The battery of our hospital robot must slide out to the rear for exchange. You design what it stands on.

Datum: the battery's centre, on the base plate's top face.
- Battery: 146 wide, 232 long, 165 high, 9.8 kg. Its plug is on the rear face, 70.5 above its foot.
- Guides on the plate, 151 apart, run from 10.5 behind the centre to a stop 119.5 ahead of it.
- A hold-down strap, 30 wide, crosses the battery 39 behind the centre. Its feet reach out to ±94 and need M5 studs at ±85.
- The plate has two M5 threads, at ±25, 135 behind the centre, and ends 154 behind.

The battery must stay put if the robot falls over: 96 N in any direction. A technician needs something to pull on. 200 a year.

Sliding, locating and pulling can all come from one folded blank. It is 1.5 mm DC01 steel, laser-cut, folded and powder coated; at 200 a year it needs no tool of its own.

The tray is 150 mm wide and runs between the guides with 0.5 mm each side. Lips 25 mm high hold the battery all round, well below its plug, with 0.5 mm of play at the sides and 2 mm at the ends. The side tabs' bends have an inside radius of 1.5 mm, so a battery with square lower edges would ride 0.4 mm up on them. The guides leave no room for a wider tray, so I ask the battery's designer to round its long lower edges by at least 1 mm. Only the front lip is nearly full width, because it meets the stop. The others are 22 mm tabs, which leave the corners open and easy to fold.

Two ears reach out to ±94 mm under the strap's feet and carry the pressed-in studs. They lie behind the guides' rear ends, so they don't catch.

At the rear an 80 mm tongue takes the two M5 screws in 6.6 mm holes, which forgive a tray that stops slightly off. Its end turns up just past the plate's edge, as the pull.

The tongue alone can't hold the battery in every direction, because it leaves the tray's front free to lift. With the robot upside down, 96 N hangs 135 mm ahead of the two screws. That is 13 N m on the tongue's 80 x 1.5 mm section, or about 430 MPa, and DC01 yields at 280 MPa at most. So I ask the guides' designer for a strip of S235 steel on top of each guide, which is 6 mm high. The strip is 12 x 3 mm and 154 mm long, and is held by the guide's own two screws, now M4 x 16. It runs back to 32 mm behind the battery's centre, and so reaches 8 mm over the strap's foot. Its inner rear corner is cut off at a slant, 8 mm wide and 20 mm long, because a square end would catch the lips of a tray that comes in more than 1.5 mm to one side. The foot slides in under it with 3 mm to spare. If the robot lands upside down, the tongue bends by less than 2 degrees before the feet meet the strips, and may keep a slight set. Each strip then holds about 60 N. At its rear screw, 38.5 mm ahead of the foot, that makes about 205 MPa beside the 4.5 mm hole, and S235 bears 235 MPa. Until both strips are on, the tray doesn't yet hold the battery in every direction.

The model, in OpenSCAD:

```openscad
// Battery tray. Lips hold the battery on all sides; the tongue at the rear takes two screws and ends in a pull.

$fn = 96;
eps = 0.01;

CLEAR_6 = 6.6;  // ISO 273 medium
STUD_D = 5;
BATTERY = [146, 232, 165];
BATTERY_Y = -161;  // BATTERY_Y, STRAP_Y, TONGUE_END and the screws' -296 are measured from the robot's centre; the finished tray has its origin at the battery's centre
TRAY_T = 1.5;
TRAY_LIP = 25;
STRAP_W = 30;
STRAP_Y = -200;
STRAP_STUD_X = 85;
STRAP_FOOT = 94;  // the strips asked for on the guides are to reach over the strap's feet here, and hold the tray down
TRAY_PLAY = 0.5;
TRAY_TAB_W = 22;
TONGUE_W = 80;
TONGUE_END = -316;
TRAY_SCREW_AT = [25, -296];
TRAY_W = BATTERY.x + 2 * (TRAY_PLAY + TRAY_T);
TRAY_L = BATTERY.y + 2 * (TRAY_PLAY + 2 * TRAY_T);
STRAP_STUDS = [for (side = [-1, 1]) [side * STRAP_STUD_X, STRAP_Y]];
TRAY_SCREWS = [for (side = [-1, 1]) [side * TRAY_SCREW_AT.x, TRAY_SCREW_AT.y]];

x = TRAY_W / 2;
y = TRAY_L / 2;
r = TRAY_T;  // inside radius of the bends
floor_x = x - 3 * r;
pull = TONGUE_END - BATTERY_Y;

// A quarter of a bend, from the floor up to the lip.
function bend(radius) = [
    for (i = [0 : $fn / 4])
        let (a = 270 - i * 360 / $fn)
        [r + TRAY_T + radius * cos(a), r + TRAY_T + radius * sin(a)]
];

// A strip of sheet along +x, with a lip that stands up at x = 0.
module folded(length, width) {
    inner = bend(r);
    rotate([90, 0, 0])
        linear_extrude(width, center = true)
            polygon(concat(
                [[length, 0]],
                bend(r + TRAY_T),
                [[0, TRAY_LIP], [TRAY_T, TRAY_LIP]],
                [for (i = [len(inner) - 1 : -1 : 0]) inner[i]],
                [[length, TRAY_T]]
            ));
}

// Holes through the floor, at places measured from the robot's centre.
module holes(places, d) {
    for (p = places)
        translate([p.x, p.y - BATTERY_Y, -eps])
            cylinder(d = d, h = TRAY_T + 2 * eps);
}

difference() {
    union() {
        // floor and front lip
        translate([0, y, 0])
            rotate(-90)
                folded(TRAY_L - 2 * r, 2 * floor_x);

        for (side = [-1, 1]) {
            // rear lip
            translate([side * (floor_x - TRAY_TAB_W / 2), -y, 0])
                rotate(90)
                    folded(y, TRAY_TAB_W);

            // side lips
            for (turn = [0, 180])
                translate([turn == 0 ? -x : x, side * (y - TRAY_TAB_W), 0])
                    rotate(turn)
                        folded(x, TRAY_TAB_W);
        }

        // tongue and pull
        translate([0, pull, 0])
            rotate(90)
                folded(-pull, TONGUE_W);

        // strap
        translate([-STRAP_FOOT, STRAP_Y - BATTERY_Y - STRAP_W / 2, 0])
            cube([2 * STRAP_FOOT, STRAP_W, TRAY_T]);
    }
    holes(STRAP_STUDS, STUD_D);
    holes(TRAY_SCREWS, CLEAR_6);
}
```
